Each wing of a 0.75 g flying robot needs a linear motor that also acts as its return spring.

- It is potted between two end caps, with 5.0 mm between its own end faces. The caps are 6.2 × 5.8 mm, and it must stay within their outline.
- Travel at the moving cap: 0.51 mm from end to end at 330 Hz, in resonance with the wing.
- Blocked push: at least 0.9 N at full voltage.
- Spring rate: 3.3 to 4.1 N/mm, which the resonance needs.
- Supply: one channel, 0 to 1,925 V, 10 mA each way. One pole is picked up at each end face, the return at the fixed cap and the live one at the moving cap, by conductive adhesive that also climbs 0.5 mm up the roll's side as a collar.
- It must take light knocks.
- Mass: no more than 130 mg.
- 40 a year, made by hand in a laboratory.

A tenth of its own length in travel rules out piezo ceramic, so this is a dielectric elastomer: soft silicone layers that voltage squeezes thinner and longer. Nine working layers of 0.03 mm see 64 V a micron as a flat sheet. The squeeze is 2.8 × 8.85e-12 × (64e6)² = 0.10 MPa. Over 17 mm² of active section that gives 0.86 to 1.7 N, depending on how far the roll is held round its girth. I estimate 1.04 N, to be tested.

The silicone must bear more than that 64. The innermost working layer is thinned by its bend (1.14 times), by full travel (1.08) and by the squeeze itself (1.13), and sees up to 64 × 1.14 × 1.08 × 1.13 = 89 V a micron. Choose a silicone that bears 100.

With two 0.02 mm covers the strip is 0.31 mm thick and about 66 mm long. It is built up layer on layer over its electrodes, then wound wet, so it cures into one body with no air between turns. Its mass is 0.31 × 66 × 5 × 1.1 = 113 mg.

The model shows the silicone alone. The ten electrodes belong to the two poles in turn, the outermost to the return. Each reaches its own pole's end face and stops 0.3 mm short of the other, or the adhesive would short the poles. The outermost stops 1.2 mm short, which keeps it 0.7 mm from the live collar. All leave the first half turn bare, where the bend is tightest, and end 0.6 mm before the seam.

The winding has eleven half turns and a last quarter, round a 0.6 mm flat. It comes out 5.8 mm wide and 5.05 mm high, inside the caps. Silicone of 0.75 MPa gives about 3.7 N/mm between potted ends.

The model, in FreeCAD:

```python
"""Dielectric elastomer roll. Eleven layers of silicone, cured on each other over the electrodes, wound and cured into one; the strip's last edge is the seam along the roll."""

import FreeCAD as App
import Part
from FreeCAD import Vector

ROLL_D, ROLL_L = 5.8, 5.0
ELECTRODES, LAYER, COVER = 10, 0.03, 0.02  # electrodes, and the silicone between and outside them
STRIP = (ELECTRODES - 1) * LAYER + 2 * COVER  # also the pitch: the strip is wound wet and the turns cure into one, with no air between their opposite poles
ROLL_FLAT = 0.6  # the roll is a little wider than high
ROLL_BENDS = [180] * 11 + [90]
ROLL_CORE_R = (ROLL_D - ROLL_FLAT + STRIP / 2) / 2 - STRIP - (len(ROLL_BENDS) - 1) * STRIP / 2
ROLL_RADII = [ROLL_CORE_R + STRIP + turn * STRIP / 2 for turn in range(len(ROLL_BENDS))]  # outside of each bend
ROLL_START = (ROLL_FLAT / 2 - STRIP / 4, ROLL_RADII[0])

# The bends on each side share one centre
LEFT = Vector(ROLL_START[0] - ROLL_FLAT, 0, 0)
RIGHT = Vector(ROLL_START[0], STRIP / 2, 0)


def bend(centre, radius, start, end):
    """An arc about this centre, counterclockwise between two angles."""
    return Part.makeCircle(radius, centre, Vector(0, 0, 1), start, end)


def prism(edges):
    """The closed outline, extruded over the length of the roll."""
    return Part.Face(Part.Wire(edges)).extrude(Vector(0, 0, ROLL_L))


# Outside of the last turns, with the strip's last edge as a step
before_last, left_outer, last = ROLL_RADII[-3:]
outside = prism([
    bend(RIGHT, before_last, 0, 90),
    Part.makeLine(RIGHT + Vector(0, before_last, 0), LEFT + Vector(0, left_outer, 0)),
    bend(LEFT, left_outer, 90, 270),
    Part.makeLine(LEFT - Vector(0, left_outer, 0), RIGHT - Vector(0, last, 0)),
    bend(RIGHT, last, 270, 360),
    Part.makeLine(RIGHT + Vector(last, 0, 0), RIGHT + Vector(before_last, 0, 0)),
])

# Open core inside the first turns, with the strip's first edge as a step
left_inner, right_inner = ROLL_RADII[0] - STRIP, ROLL_RADII[1] - STRIP
core_start = Vector(ROLL_START[0], left_inner, 0)
core = prism([
    Part.makeLine(core_start, LEFT + Vector(0, left_inner, 0)),
    bend(LEFT, left_inner, 90, 270),
    Part.makeLine(LEFT - Vector(0, left_inner, 0), RIGHT - Vector(0, right_inner, 0)),
    bend(RIGHT, right_inner, -90, 90),
    Part.makeLine(RIGHT + Vector(0, right_inner, 0), core_start),
])

result = outside.cut(core)
Part.show(result)
```
